The trunk of our humanoid is two upright side plates between a lower and an upper deck. Its front is open and it would lean sideways like an empty bookcase, so it needs stiffening there. The worst case is a stumble against a wall, 800 N sideways at the shoulders.

Both plates are 8 mm thick, with their middles 144 mm apart and their front edges in one plane. Each edge has M4 threads, 11 deep, at heights of 0, 134, 270 and 388 mm from the lowest. Posts of the outer cover, 12 mm across, stand on the same edges at 28, 218, 290 and 352. The cover itself is at least 15 mm in front. We still want to see and reach the electronics behind. Dry inside; 50 a year.

A closed sheet would be stiff but would hide the electronics. Diagonals do the same work with little metal, so the brace is three crosses in one flat piece, one for each bay between the threads.

In each cross one diagonal pulls, whichever way the trunk is pushed. The longest bay is 136 mm high and 144 wide, so its diagonal is 198 mm. The pull is 800 × 198 / 144 = 1,100 N. On a strap 8 mm wide and 3 thick that is 46 MPa, low for 6061.

Round each of the eight screws the strap widens to a 14 mm eye. Beside the 4.2 mm hole 9.8 mm of width is left, more than in the strap itself. The eyes and straps pass clear of the cover's posts.

A flat outline with round holes is quick to laser-cut from 3 mm sheet. It needs no bends and no milling, and at 50 a year no tool. It is anodised like the plates that it is screwed to.

The model, in build123d:

```python
"""Trunk brace. Three crosses that take the shoulders' sideways load down to the waist.

Drawn flat, with y up and x = 0 midway between the side plates. The lowest screws are at y = 922, not 0.
"""

import math
from build123d import *

LEFT, RIGHT = -1, 1
SIDE_IN = 68
SIDE_T = 8
SIDE_Y = SIDE_IN + SIDE_T / 2
BRACE_T, BRACE_W, BRACE_ROWS = 3, 8, (922, 1056, 1192, 1310)  # the crosses that tie the sides' front edges together
BRACE_SCREWS = [(y, z) for y in (-SIDE_Y, SIDE_Y) for z in BRACE_ROWS]
CUT = Mode.SUBTRACT


def closed(corners):
    """The face within corners that are points, or arcs as three points, joined by lines."""
    edges = [Edge.make_three_point_arc(*c) for c in corners if len(c) == 3]
    edges += [Edge.make_line(a[-1], b[0]) for a, b in zip(corners, corners[1:] + corners[:1]) if (a[-1] - b[0]).length > 1e-6]
    return Face(Wire(edges))


def belt(circles):
    """The outline that a belt takes anticlockwise round circles (x, y, radius); a negative radius presses it in."""
    runs = []
    for a, b in zip(circles, circles[1:] + circles[:1]):
        runs.append(math.atan2(b[1] - a[1], b[0] - a[0]) - math.acos((a[2] - b[2]) / math.dist(a[:2], b[:2])))
    corners = []
    for (x, y, r), come, go in zip(circles, runs[-1:] + runs[:-1], runs):
        wrap = (go - come) % math.tau if r > 0 else -((come - go) % math.tau)
        corners.append([Vector(x + r * math.cos(come + wrap * f), y + r * math.sin(come + wrap * f)) for f in ((0, 0.5, 1) if r else (0,))])
    return closed(corners)


def slot(a, b, width):
    return belt([(*a, width / 2), (*b, width / 2)])


def slab(sketch, start, end, plane=Plane.XY, mode=Mode.ADD):
    """Extrudes a sketch, or several, between two heights over a plane."""
    faces = [plane.offset(start) * face for face in (sketch if isinstance(sketch, list) else [sketch])]
    extrude(faces, amount=abs(end - start), dir=plane.z_dir * math.copysign(1, end - start), mode=mode)


def bosses(points, d, start, end, plane=Plane.XY, mode=Mode.ADD):
    with Locations(*[plane.location * Pos(u, v, (start + end) / 2) for u, v in points]):
        Cylinder(d / 2, abs(end - start), mode=mode)


def holes(points, d, start, end, plane=Plane.XY):
    bosses(points, d, start, end, plane, CUT)


with BuildPart() as brace:
    for low, high in zip(BRACE_ROWS, BRACE_ROWS[1:]):
        for side in (LEFT, RIGHT):
            slab(slot((side * SIDE_Y, low), (-side * SIDE_Y, high), BRACE_W), 0, BRACE_T)
    bosses(BRACE_SCREWS, 14, 0, BRACE_T)
    holes(BRACE_SCREWS, 4.2, 0, BRACE_T)

result = brace.part
```
